This bracket sits on an 8 mm upright plate in a robot's head and carries the lift drive. From the plate's centre, front face and top edge, it is held by 4 mm dowels at 40 mm left and 20 mm right and by three M4 screws at 58 and 10 mm left and 58 mm right, all 4 mm back; a ball screw hangs 44 mm right and 22 mm forward in two 22 x 7 mm bearings, with up to 280 N, under a retainer with three M3 screws on a 29 mm circle, one of them straight forward, and a 60 mm motor (pilot 36, M4 on a 50 square, shaft 24 mm long) stands 28 mm right and 39 mm back, below a belt that needs 1.6 mm of adjustment. A bumper hangs 18.5 mm forward, four M3 posts for the lid stand at ±61 mm, 44 mm forward and 63 mm back, a cable passes 45 mm left and 42 mm back, and the rear panel screws on 70 mm back with two M3 at ±30 mm, 13 mm up, inside covers 137 mm apart; yearly need, 400.

Screw and motor must keep their distance under belt pull, so one piece holds both. It is milled from 6061-T6 plate, 136 x 120 mm.

The front is 16 mm thick. That takes both bearings in one bore, 14 mm deep, over a 2 mm lip. The lip carries the hanging screw: 280 / (π x 22 x 2) = 2 MPa in shear.

Behind the plate the bracket thins to 6 mm. The motor hangs under this shelf, and 18 mm of its shaft stand above the top for the pulley. Pilot and screw holes are slots with 1.6 mm of travel, so the motor slides back to tension the belt.

One dowel sits in a reamed hole and the other in a slot, since their spacing of 60 mm varies. A 26 mm hole passes the cable, and a window of 40 x 32 mm opens the left front.

The part in CadQuery (millimetres):

```python
"""Z bracket. The plate's centre is x = 0, its front face y = 40 and its top edge z = 283; y runs back and z up."""

import math
import cadquery as cq

BOTH = (-1, 1)
PITCH = {3: 0.5, 4: 0.7, 5: 0.8, 6: 1.0, 8: 1.25}
TAP_DRILL = {3: 2.5, 4: 3.3, 5: 4.2, 6: 5.0, 8: 6.8}
CLEAR = {3: 3.4, 4: 4.5, 5: 5.5, 6: 6.6, 8: 9.0}
COUNTERBORE = {3: 6.5, 4: 8.0, 5: 10.0}
DRILL_POINT = math.tan(math.radians(20))
LEAD = 0.5  # lead-in chamfer of the bearing seat and the dowel holes
COVER_T = 1.5
SMALL_DOWEL_D = 4
SMALL_DOWEL_DEPTH = 7
DOWEL_SLOT_RUN, DOWEL_SLOT_PLAY = 2, 0.03  # the second dowel of each pair stands in a slot, so much longer and wider than itself
MOTOR_HOLES = 50
MOTOR_PILOT = 36
MOTOR_SCREWS = [(sx * MOTOR_HOLES / 2, sy * MOTOR_HOLES / 2) for sx in BOTH for sy in BOTH]
HEAD_HALF = 70
HEAD_BACK = 110
HEAD_IN = HEAD_HALF - COVER_T
PLATE_Y = (40, 48)
PLATE_TOP = 283
BRACKET_SCREWS_X = (-58, -10, 58)
BRACKET_DOWELS_X = (-40, 20)
BACK_SCREWS_X, BACK_SCREWS_Z = (-30, 30), (81, 296)
HEAD_SOCKET = (-45, 82)
POSTS = [(s * 61, y) for s in BOTH for y in (-4, 103)]
SCREW_AT = (44, 18)
BRACKET_Y, BRACKET_T, BRACKET_THIN, BRACKET_WINDOW = (-10, HEAD_BACK), 16, 6, ((-52, -12), (0, 32))
BRACKET_TOP = PLATE_TOP + BRACKET_T
Z_CENTRES = 63
Z_MOTOR_Y = 79
Z_TENSION = 1.6
Z_MOTOR_AT = (SCREW_AT[0] - math.sqrt(Z_CENTRES**2 - (Z_MOTOR_Y - SCREW_AT[1]) ** 2), Z_MOTOR_Y)
RETAINER_BORE = 19
RETAINER_SCREWS = [(14.5 * math.cos(math.radians(a)), 14.5 * math.sin(math.radians(a))) for a in (30, 150, 270)]
Z_BUMPER_Y = 21.5
BEARINGS = {"608": (8, 22, 7, 12.5), "688": (8, 16, 5, 10.6), "6900": (10, 22, 6, 13.8), "6809": (45, 58, 7, 49.5)}


def shifted(points, by):
    return [(x + by[0], y + by[1]) for x, y in points]


def turned(*profile):
    """A round solid about z from its (radius, z) profile."""
    return cq.Workplane("XZ").polyline(profile).close().revolve(360, (0, 0), (0, 1))


def tapped(m, depth, face, points):
    """Blind threads at the points of a face, drilled three pitches deeper."""
    r, floor = TAP_DRILL[m] / 2, -depth - 3 * PITCH[m]
    hole = turned(
        (0, 0), (m / 2, 0), (m / 2, -depth), (r, -depth), (r, floor), (0, floor - r * DRILL_POINT)
    ).val()
    return face.pushPoints(points).eachpoint(lambda at: hole.moved(at), useLocalCoordinates=True)


def seat(d, depth):
    """A bored seat with its lead-in."""
    return turned((0, 0), (d / 2 + LEAD, 0), (d / 2, -LEAD), (d / 2, -depth), (0, -depth))


def reamed(d, depth):
    """A blind dowel hole with its lead-in, drilled upwards."""
    r = d / 2 - 0.05
    return turned(
        (0, 0), (d / 2 + LEAD, 0), (d / 2, LEAD), (d / 2, depth), (r, depth), (r, depth + 1), (0, depth + 1 + r * DRILL_POINT)
    )


top, mid = BRACKET_TOP, sum(PLATE_Y) / 2
top_face = cq.Workplane("XY", origin=(0, 0, top))
under_face = cq.Workplane("XY", origin=(0, 0, PLATE_TOP))

(wx0, wx1), (wy0, wy1) = BRACKET_WINDOW
window = (
    under_face.center((wx0 + wx1) / 2, (wy0 + wy1) / 2)
    .rect(wx1 - wx0, wy1 - wy0)
    .extrude(BRACKET_T)
    .edges("|Z")
    .fillet(6.5)
)
recess = cq.Workplane("XY", origin=(0, PLATE_Y[1], PLATE_TOP)).box(
    2 * HEAD_IN, HEAD_BACK - PLATE_Y[1], BRACKET_T - BRACKET_THIN, centered=(True, False, False)
)
bracket = (
    under_face.center(0, sum(BRACKET_Y) / 2)
    .rect(2 * (HEAD_IN - 0.5), BRACKET_Y[1] - BRACKET_Y[0])
    .extrude(BRACKET_T)
    .edges("|Z")
    .fillet(2)
    .cut(window)
    .cut(recess)
)

bracket = (
    bracket.cut(seat(BEARINGS["608"][1], 2 * BEARINGS["608"][2]).translate((*SCREW_AT, top)))
    .copyWorkplane(top_face)
    .pushPoints([SCREW_AT])
    .hole(RETAINER_BORE)
    .cut(tapped(3, 8, top_face, shifted(RETAINER_SCREWS, SCREW_AT) + POSTS[::2]))
    .copyWorkplane(top_face)
    .pushPoints(POSTS[1::2])
    .hole(3)
)

# the motor slides back to tension the belt
bracket = (
    bracket.copyWorkplane(top_face)
    .pushPoints([Z_MOTOR_AT])
    .slot2D(Z_TENSION + MOTOR_PILOT + 0.2, MOTOR_PILOT + 0.2, 90)
    .cutBlind(-BRACKET_THIN)
    .copyWorkplane(top_face)
    .pushPoints(shifted(MOTOR_SCREWS, Z_MOTOR_AT))
    .slot2D(Z_TENSION + CLEAR[4], CLEAR[4], 90)
    .cutBlind(-BRACKET_THIN)
)

bracket = (
    bracket.copyWorkplane(top_face)
    .pushPoints([HEAD_SOCKET])
    .hole(26)
    .copyWorkplane(top_face)
    .pushPoints([(x, mid) for x in BRACKET_SCREWS_X])
    .cboreHole(CLEAR[4], COUNTERBORE[4], 5)
)

# the first dowel places the piece, in a reamed hole; the second only aims it, in a slot that points at the first
first, second = BRACKET_DOWELS_X
width = SMALL_DOWEL_D + DOWEL_SLOT_PLAY
bracket = (
    bracket.cut(reamed(SMALL_DOWEL_D, SMALL_DOWEL_DEPTH).translate((first, mid, PLATE_TOP)))
    .copyWorkplane(under_face)
    .pushPoints([(second, mid)])
    .slot2D(DOWEL_SLOT_RUN + width, width)
    .cutBlind(SMALL_DOWEL_DEPTH)
    .edges(cq.selectors.BoxSelector((second - 4, mid - 3, PLATE_TOP - 0.1), (second + 4, mid + 3, PLATE_TOP + 0.1)))
    .chamfer(LEAD)
)

bumper_face = cq.Workplane(cq.Plane(origin=(0, Z_BUMPER_Y, PLATE_TOP), xDir=(1, 0, 0), normal=(0, 0, -1)))
back_face = cq.Workplane("ZX", origin=(0, HEAD_BACK, BACK_SCREWS_Z[1]))
bracket = bracket.cut(tapped(3, 6, bumper_face, [(0, 0)])).cut(
    tapped(3, 6, back_face, [(0, x) for x in BACK_SCREWS_X])
)

result = bracket
```
